In a robot's neck, the actuator that rolls the head sideways must be held behind the head's centre of motion, which is the datum here (x left, y back, z up). The neck's upright bracket ends in a rear face at y = 39, 8 mm wide round x = 23 and reaching from z = -64 to -39, with M4 threads at z = -58 and -45; the actuator lies along y through the datum, its 54 mm square flange starting at y = 47, with a 40 mm pilot 4 mm long in front and M3 clearance holes on a 44 mm square. It gives 5 N m lasting and 11 N m at peak, the part it turns ends at y = 38, and a rear cover needs an M3 thread at x = -14, z = -50. Two a year.

Between the bracket's face at y = 39 and the flange at 47 there are exactly 8 mm, so a flat 8 mm plate joins them and stays 1 mm clear of the turning part. It is laser cut from 6061-T6, 58 by 91 mm. The 40 mm seat is then bored and the holes drilled in one set-up, which keeps the seat true to the holes. The bracket's M4 screws don't locate the plate, because they have 0.5 mm of play in their 4.5 mm holes: over 13 mm this lets the plate lean by 2.2°, and moves the roll axis 2 mm sideways. So before they are tightened, the plate's long edge is set parallel to the bracket's side, 2 mm outside it.

The plate is 2 mm wider than the flange on each side and leaves 9 mm beside the bore. The actuator's four M3 screws and the cover's screw thread straight into it.

The two M4 screws are the tight spot, because they stand only 13 mm apart. At the 11 N m peak each carries 11 / 0.013 = 846 N sideways. To hold that by friction at 0.15 takes 5.6 kN of preload, so they must be high-strength screws.

The part in CadQuery (millimetres):

```python
"""Neck plate."""

import cadquery as cq

ACTUATOR = dict(pilot=40, square=54, holes=44)  # neck and wrists
NECK_LEG = (19, 27)
NECK_PLATE, NECK_PLATE_Z, NECK_PLATE_SCREWS = (39, 47), (-64, -39), (-58, -45)
CLEAR = {2.5: 2.9, 3: 3.4, 4: 4.5, 5: 5.5, 6: 6.6, 8: 9}

NECK_MID = sum(NECK_LEG) / 2
HOOD_POST = (-14, -50)

half = ACTUATOR["square"] / 2 + 2
bottom, top = NECK_PLATE_Z[0], half - 2

plate = (
    cq.Workplane("XZ", origin=(0, NECK_PLATE[0], 0))
    .moveTo(0, (bottom + top) / 2)
    .rect(2 * half, top - bottom)
    .extrude(NECK_PLATE[0] - NECK_PLATE[1])
    .edges("|Y")
    .fillet(4)
    # An actuator's pilot and its four corner screws
    .pushPoints([(0, 0)])
    .hole(ACTUATOR["pilot"])
    .rarray(ACTUATOR["holes"], ACTUATOR["holes"], 2, 2)
    .hole(3)
    .pushPoints([(NECK_MID, z) for z in NECK_PLATE_SCREWS])
    .hole(CLEAR[4])
    .pushPoints([HOOD_POST])
    .hole(3)
)

result = plate
```
